A 20 mm axle, 69 mm above the floor, slides along a slot in the sheet-metal side of a knee exerciser's cover, and at each end of its travel the metal is cut back to 25 mm from the axle's face so that no finger is trapped. This part closes the last 21 mm of that opening from inside, between 55 and 81 mm above the floor, without touching the axle, and must give way at once to a finger that the axle pushes against it. At least 18 mm of flat wall is free above the opening, the cover is wiped with disinfectant, and with four openings a machine 6,000 a year are needed.

To yield to a finger, the piece has to be soft and held along one side only. It is 1 mm EPDM sheet that hangs from a hem above the opening. The hem is 12 mm high and 35 mm long, which gives the adhesive its area.

Below the hem the flap is 23 mm wide. It laps the metal by 2 mm at the closed end and 2 mm underneath, so no gap shows, and those edges stay loose. Its free edge ends 4 mm short of the axle. The inner corner between free edge and hem has an 8 mm radius, because a sharp one would start a tear. A steel-rule die cuts the outline in one stroke, and the flat piece turns over to suit all four openings.

The model, in build123d:

```python
"""Slot flap. Closes a run-out of the slot from inside, and folds away before a finger that the axle pushes against it.

Drawn lying flat: y is the height above the floor, and x runs from the free edge toward the axle."""

import math
from build123d import *

SIDES = (-1, 1)  # the two ends of the axle's travel
SLOT_X, SLOT_TOP, SLOT_R = (221, 815), 81, 8
FINGER_GAP = 25
RUN_OUT_LOW = 55
FLAP_T, FLAP_LAP, FLAP_HEM = 1, 2, 12  # the slot's visible ends are soft flaps that hang by their top hem
AXLE_D = 20
STROKE = (235, 801)


def polar(radius, degrees, about=(0, 0)):
    return (about[0] + radius * math.cos(math.radians(degrees)), about[1] + radius * math.sin(math.radians(degrees)))


def run(nodes, shift=0, closed=False):
    """Straights and arcs round nodes (x, y, radius), as a belt runs round pulleys: a positive radius turns left, 0 is a corner."""
    pairs = list(zip(nodes, nodes[1:] + nodes[:1] if closed else nodes[1:]))
    ways = [math.degrees(math.atan2(b[1] - a[1], b[0] - a[0]) - math.asin((b[2] - a[2]) / math.dist(a[:2], b[:2]))) for a, b in pairs]
    touch = lambda node, way: polar(node[2] - shift, way - 90, node)
    spans = []
    for k, ((a, b), way) in enumerate(zip(pairs, ways)):
        spans.append((touch(a, way), touch(b, way)))
        if b[2] and (closed or k < len(pairs) - 1):
            after = ways[(k + 1) % len(ways)]
            turn = (after - way) % math.copysign(360, b[2])
            spans.append((touch(b, way), touch(b, way + turn / 2), touch(b, after)))
    return spans


def face_of(spans):
    with BuildSketch() as sketch:
        with BuildLine():
            for span in spans:
                Line(*span) if len(span) == 2 else ThreePointArc(*span)
        make_face()
    return sketch.sketch


def outline(*nodes):
    """A closed outline, anticlockwise round its nodes."""
    return face_of(run(list(nodes), closed=True))


def rounded(*points, closed=False):
    """Nodes for a line through points (x, y, radius of the corner there)."""
    nodes = []
    for k, (x, y, radius) in enumerate(points):
        if not radius:
            nodes.append((x, y, 0))
            continue
        before, after = points[k - 1], points[(k + 1) % len(points)]
        way = math.degrees(math.atan2(y - before[1], x - before[0]))
        turn = (math.degrees(math.atan2(after[1] - y, after[0] - x)) - way + 180) % 360 - 180
        radius = math.copysign(radius, turn)
        nodes.append((*polar(radius / math.cos(math.radians(turn / 2)), way + turn / 2 + 90, (x, y)), radius))
    return nodes


RUN_OUT_X = [x + s * (AXLE_D / 2 + FINGER_GAP) for s, x in zip(SIDES, STROKE)]

back, low, top = RUN_OUT_X[0] - SLOT_X[0] - FLAP_LAP, RUN_OUT_LOW - FLAP_LAP, SLOT_TOP + FLAP_HEM
with BuildPart() as flap:
    with BuildSketch():
        add(outline(*rounded((back, low, 0), (0, low, 0), (0, SLOT_TOP, SLOT_R), (FLAP_HEM, SLOT_TOP, 0), (FLAP_HEM, top, 0), (back, top, 0))))
    extrude(amount=FLAP_T)

result = flap.part
```
